- Seals a removable cover plate over an opening in a cabinet's back wall.
- Datum: centre of the opening.
- Opening: 340 x 206 mm, corners of radius 5.
- Cover plate: 376 x 246 mm, flat, corners of radius 2, steel 1.5 mm thick, with 4.5 mm screw holes. The wall is steel 1 mm thick.
- Six M4 screws at x = -180, 0 and 180, y = ±115. Each enters a rivet nut whose head, 9 mm across and 1 mm high, stands proud of the wall. The tightened plate rests on those heads.
- The gasket must come off with the plate and leave the wall clean.
- Dry nitrogen inside, at most 19 Pa above the room.
- 1,200 a year.

With the plate resting on the nut heads, the gap there is always 1 mm, whatever the screws' torque. The gasket has to be thicker than that, soft, and closed-cell, since open cells let the gas through. I choose 1.5 mm closed-cell foam, so it is squeezed by a third at the nuts.

Between the nuts it is squeezed less, because it bows the plate. The short sides are the worst, with 230 mm from nut to nut. Even a very soft foam, which presses with 10 kPa at a third, pushes there with 0.01 x 18 = 0.18 N/mm. Half the plate's width, taken as a beam (I = 188 x 1.5³ / 12 = 53 mm⁴), would bow by 5 x 0.18 x 230⁴ / (384 x 210,000 x 53) = 0.6 mm. The foam eases as the plate gives, and settles at about 0.2 mm of squeeze instead of 0.5, or less, as the wall gives too. It still touches all round, which is enough against 19 Pa: the gas pushes on the opening with only 1.3 N. But plate and wall together must be flat within 0.5 mm from nut to nut, or the foam no longer reaches.

It is one flat ring, cut in a single stroke with a steel-rule die. A cheap die suits 1,200 a year, and one piece has no corner joints to leak.

The outline follows the plate and the window follows the opening, which leaves 18 to 20 mm of land. The six holes are there so that the foam lies round the nut heads and stays out from under the plate's hard seats. At 9.5 mm they would miss that: they would leave 0.25 mm all round, and the screws' play in the plate's 4.5 mm holes alone takes that up, before any error in cutting and sticking the foam. So they are 12 mm, which leaves 1.5 mm all round. The narrowest web, from a hole to the outer edge, is 2 mm, still wide enough to cut and handle, and 6 mm of foam stays between hole and window. It is glued to the plate only.

The part in CadQuery (millimetres):

```python
"""Plate gasket. It sticks to the plate, and comes off with it."""

import cadquery as cq

PLATE_W, PLATE_H, PLATE_SCREWS, PORT = 376, 246, (180, 230, 3, 2), (340, 206)
FOAM = 1.5
RIVET_HEAD = 9
thickness = FOAM
holes = RIVET_HEAD + 3  # 1.5 all round, for the screws' play and for errors in cutting and sticking

window = cq.Workplane("XY").rect(*PORT).extrude(thickness).edges("|Z").fillet(5)

result = (
    cq.Workplane("XY")
    .rect(PLATE_W, PLATE_H)
    .extrude(thickness)
    .edges("|Z")
    .fillet(2)
    .cut(window)
    .faces(">Z")
    .workplane(origin=(0, 0, 0))
    .rarray(*PLATE_SCREWS)
    .hole(holes)
)
```
